- Fixed pivot for the rear eye of an actuator that opens a container's floor.
- Datum: outer face of a round stainless pad on the container's side; the pad has a 12.1 hole.
- Actuator eye: 12 bore, 24 wide, its middle 31 out from the pad.
- The eye swings on the pivot by some degrees at each emptying, and must come off for service without special tools.
- Load across the pivot: 1,500 N when the actuator pulls, 300 N when it pushes.
- Splashed with dung and water.
- 25 a year.

The eye stands well off the pad, so the stud is a short cantilever and gets two diameters. From the pad to the eye it is 20 thick and 19 long: 1,500 N × 31 mm / 785 mm³ = 59 MPa at the foot. The pin itself is 11.95, a running fit in the eye: 1,500 × 12 / 167 = 108 MPa at the shoulder. 304 bears both and needs no coating after welding.

It is turned from bar. A spigot 11.8 in diameter and 3.5 long centres it in the pad's hole while it is welded.

The shoulder holds the eye at its distance. Outside, a 9 mm groove takes a standard snap-on clip, with 0.8 of end play so that the eye can turn. A chamfered end leads the eye on.

CAD program (build123d, mm):

```python
"""Cheek stud."""

from build123d import *

CHEEK_X = 401
CHEEK_T = 4
CHEEK_OUT = CHEEK_X + CHEEK_T
END_PLAY = 0.8
PIN_D = 11.95
CLIP_D = 9
CLIP_GROOVE = 1.15
EYE_W = 24
FLAP_ACTUATOR_X = 444
STUD_D, STUD_SPIGOT, STUD_PAD = 20, (11.8, 3.5), (70, 8)


def outline(*corners, mode=Mode.ADD):
    """Adds a closed outline to the sketch; a third number rounds that corner."""
    face = Face(Wire.make_polygon([c[:2] for c in corners]))
    for c in corners:
        if len(c) > 2:
            face = face.fillet_2d(c[2], [face.vertices().sort_by_distance((*c[:2], 0))[0]])
    add(face, mode=mode)


def turned(*profile, mode=Mode.ADD):
    """Adds what the profile (radius, z) sweeps about z."""
    with BuildSketch(Plane.XZ) as section:
        outline(*profile)
    revolve(section.sketch, Axis.Z, mode=mode)


CHEEK_STUD = FLAP_ACTUATOR_X - EYE_W / 2 - CHEEK_OUT - STUD_PAD[1]
shoulder = CHEEK_STUD

r, (spigot, deep), groove = PIN_D / 2, STUD_SPIGOT, shoulder + EYE_W + END_PLAY
end = groove + CLIP_GROOVE
with BuildPart() as p:
    turned((0, -deep), (spigot / 2 - 0.5, -deep), (spigot / 2, 0.5 - deep), (spigot / 2, 0), (STUD_D / 2, 0), (STUD_D / 2, shoulder), (r, shoulder),
           (r, groove), (CLIP_D / 2, groove), (CLIP_D / 2, end), (r, end), (r, end + 2), (r - 1, end + 3), (0, end + 3))

result = p.part
```
